Four of these legs carry a drone of 8 kg when it stands and lands upright, so 200 are needed a year. Measured along the body's axis, X forward, each plugs into a socket 10.4 mm wide that runs from X −677.8 to −738 and is open inward to 14 mm from the axis, in a tail whose skin has a radius of 60 mm as far as X −698 and rounds off to 34 at its end, X −745; two M3 screws come from behind through 7 mm of wall, at radii 20 and 28. The foot must stand at least 140 mm out from the axis and hold the tail's end at least 50 mm off the ground, and it takes 550 N along the axis in a hard landing, outdoors.

Reach and landing force make this a bending part. I set the tip 157 mm from the axis and at X −805, which gives 60 mm under the tail.

The leg is an open frame, 10 mm thick, with one inner strut: the material lies at the edges, where bending needs it. It is printed flat in PA12 powder, so the layers run along the struts and no strut is pulled apart across them.

A tab 60 mm long goes down to 15 mm from the axis. In a landing its inner end presses on the socket's rear wall and its outer end on the front one, so the screws only keep it in. Their 6 mm inserts sit in the tab's rear edge. A window lightens the tab, and its inner edges are chamfered for entry.

I estimate 27 MPa in the tab at 550 N; a drop test must confirm it.

The model, in CadQuery:

```python
"""Tail fin."""

import cadquery as cq

SKIN_R = 60
TAIL_X = -660
TAIL_END_X = -745
TAIL_ROUND_X = -698
TAIL_END_R = 34
INSERT_D = 4
LEAD = 0.8
LEG_T = 10
LEG_OUTLINE = [(-673, 58), (-673, 63), (-790, 157), (-805, 157), (-790, 60), (-746, 60), (-738, 45), (-730, 45)]
LEG_WINDOWS = [[(-696, 69), (-777, 134), (-733, 69)], [(-744, 69), (-789, 135), (-781, 69)]]
TAB_X = (-678, -738)
TAB_R = 15
TAB_SCREW_R = (20, 28)
TAB_INSERT_L = 6
TAB_OUTLINE = [(TAB_X[0], SKIN_R + 1), (TAB_X[0], 44), (-722, TAB_R), (TAB_X[1], TAB_R), (TAB_X[1], SKIN_R + 1)]
TAB_WINDOW = [(-697, 46), (-724, 46), (-724, 28)]


def plate(outline, thickness, corner=0):
    """An outline (x, z), extruded to both sides of the XZ plane."""
    body = cq.Workplane("XZ", origin=(0, thickness / 2, 0)).polyline(outline).close().extrude(thickness)
    if corner:
        body = body.edges("|Y").fillet(corner)
    return body


def tail_solid():
    """All that lies within the tail's skin."""
    return (
        cq.Workplane("XY")
        .moveTo(TAIL_X, 0)
        .lineTo(TAIL_X, SKIN_R)
        .lineTo(TAIL_ROUND_X, SKIN_R)
        .tangentArcPoint((TAIL_END_X, TAIL_END_R), relative=False)
        .lineTo(TAIL_END_X, 0)
        .close()
        .revolve(360, (0, 0, 0), (1, 0, 0))
    )


fin = plate(LEG_OUTLINE, LEG_T).edges("|Y and >Z").fillet(3)
fin = (
    fin.edges()
    .filter(lambda e: abs(e.Center().y) > LEG_T / 2 - 0.01 and e.Center().z > SKIN_R + 5)
    .chamfer(1)
)
for window in LEG_WINDOWS:
    fin = fin.cut(plate(window, LEG_T, 1.5))
fin = fin.cut(tail_solid())  # the root sits on the tail's skin

# tab
tab = plate(TAB_OUTLINE, LEG_T).edges("|X and <Z").chamfer(LEAD)
screws = (
    cq.Workplane("YZ", origin=(TAB_X[1], 0, 0))
    .pushPoints([(0, r) for r in TAB_SCREW_R])
    .circle(INSERT_D / 2)
    .extrude(TAB_INSERT_L + 2)
)
fin = fin.union(tab).cut(plate(TAB_WINDOW, LEG_T, 2)).cut(screws)

result = fin
```
